A mower's cutter is raised and lowered on two upright rods, 100 mm apart. Design the rod; both are the same.

Each stands on a 5 mm steel plate, and a 3 mm steel bar ties the two together at the top. Both are reached from their outer faces. The cutter's carriage slides between plate and bar on guides 30 mm long, one of them a bronze bush with a 10 mm bore. It must travel 60 mm, and plate and bar are to be its end stops.

The carriage hangs to one side and puts a couple of up to 3.3 N m into the guides. Movement is slow, a few times a day. The space is sealed but can be damp, and nobody will grease it. 8,000 a year.

The length follows from the stops: 60 mm of travel and 30 mm of guide make 90 mm between plate and bar.

The bush sets the diameter at 10 mm, and that is ample. If one rod took the whole 3.3 N m, it would see about 36 MPa at the tapped section of 92 mm³.

Damp and no grease call for stainless steel, and grade 303 turns and taps easily. Each rod is cut from bar, faced and tapped at both ends, and then ground to size so that it runs smoothly in the bronze.

Both ends have an M5 thread 10 mm deep. A screw through the plate and another through the bar pull the square end faces tight, so the rod stands upright without a shoulder or a press fit. A 0.4 mm chamfer at each end protects the bush when the carriage is slipped on. The two ends are alike, so it can't be fitted upside down.

The model, in FreeCAD:

```python
"""Guide rod."""

import FreeCAD as App
import Part
from FreeCAD import Vector

CUT_LOW = 20
CUT_HIGH = 80


def turned(points):
    """A round piece from half of its section, (radius, z)."""
    return section(points).revolve(Vector(0, 0, 0), Vector(0, 0, 1), 360)


def section(points):
    """Half of a round piece's section, (radius, z), ready to revolve about z."""
    corners = [Vector(x, 0, z) for x, z in points]
    return Part.Face(Part.makePolygon(corners + corners[:1]))


ROD_D = 10
BUSH = (16, 30)
ROD_LENGTH = BUSH[1] + CUT_HIGH - CUT_LOW
ROD_TAP = 10  # M5, both ends

r = ROD_D / 2
end = ((0, ROD_TAP + 4.8), (2.1, ROD_TAP + 3.5), (2.1, ROD_TAP), (2.5, ROD_TAP), (2.5, 0), (r - 0.4, 0), (r, 0.4))

result = turned((*end, *((x, ROD_LENGTH - z) for x, z in end[::-1])))
Part.show(result)
```
